The lower ball bearing of a pump motor sits in a pocket of the pump head, and this part keeps it there. The running thrust goes down into the pocket's floor. What the part has to resist is the rotor's weight, under 40 N, when the pump is turned over, and the fitter's push when he slides parts up the shaft.

Datum is the bearing's top face. The outer ring there spans 32.6 to 40 mm in diameter, and the turning inner ring ends at 24.4 mm. Three lugs of the head end 0.1 mm lower and reach a radius of 41 mm. They have M4 threads on a 70 mm circle, 120° apart.

The part goes on the shaft before the bearing, under a rotor of 57.4 mm diameter. It is then fastened from above, past that rotor. The windings begin 13 mm above the datum. The space is dry. 6,000 are needed a year.

A flat ring is enough here: 82 mm outside, 34 mm in the hole and 2 mm thick. I stamp it from DC01 steel and zinc it, as the space is dry.

The 34 mm hole lets the ring touch only the bearing's outer ring, on a band 3 mm wide. The turning inner ring stays 4.8 mm clear of its edge.

The bearing stands 0.1 mm above the lugs, so the flat plate meets it first and needs no step. The screws then pull the plate against the bearing.

Three 4.5 mm holes on the 70 mm circle take M4 screws. That circle leaves 35 - 28.7 = 6.3 mm between a screw's centre and the side of the rotor, so a slim socket passes down from above. The 82 mm rim covers the lugs and leaves 3.7 mm of metal outside the holes.

CAD program (build123d, mm):

```python
"""Bearing retainer."""

from math import cos, radians, sin
from build123d import *

BEARING_HOLE_D = 34
CLAMP_D = 82
CLAMP_PCD = 70
CLAMP_T = 2
UP = (Align.CENTER, Align.CENTER, Align.MIN)


def polar(r, angle):
    return r * cos(radians(angle)), r * sin(radians(angle))


def circle_of(pcd, count, start=45):
    return [polar(pcd / 2, start + k * 360 / count) for k in range(count)]


CLAMP_HOLES = circle_of(CLAMP_PCD, 3, 60)


def rod(d, z0, z1, at=((0, 0),), mode=Mode.ADD):
    with Locations(*[(x, y, z0) for x, y in at]):
        Cylinder(d / 2, z1 - z0, align=UP, mode=mode)


def bore(d, z0, z1, at=((0, 0),)):
    rod(d, z0, z1, at, Mode.SUBTRACT)


def make_ring(inside, outside, height):
    with BuildPart() as ring:
        rod(outside, 0, height)
        bore(inside, 0, height)
    return ring.part


with BuildPart() as plate:
    add(make_ring(BEARING_HOLE_D, CLAMP_D, CLAMP_T))
    bore(4.5, 0, CLAMP_T, CLAMP_HOLES)

result = plate.part
```
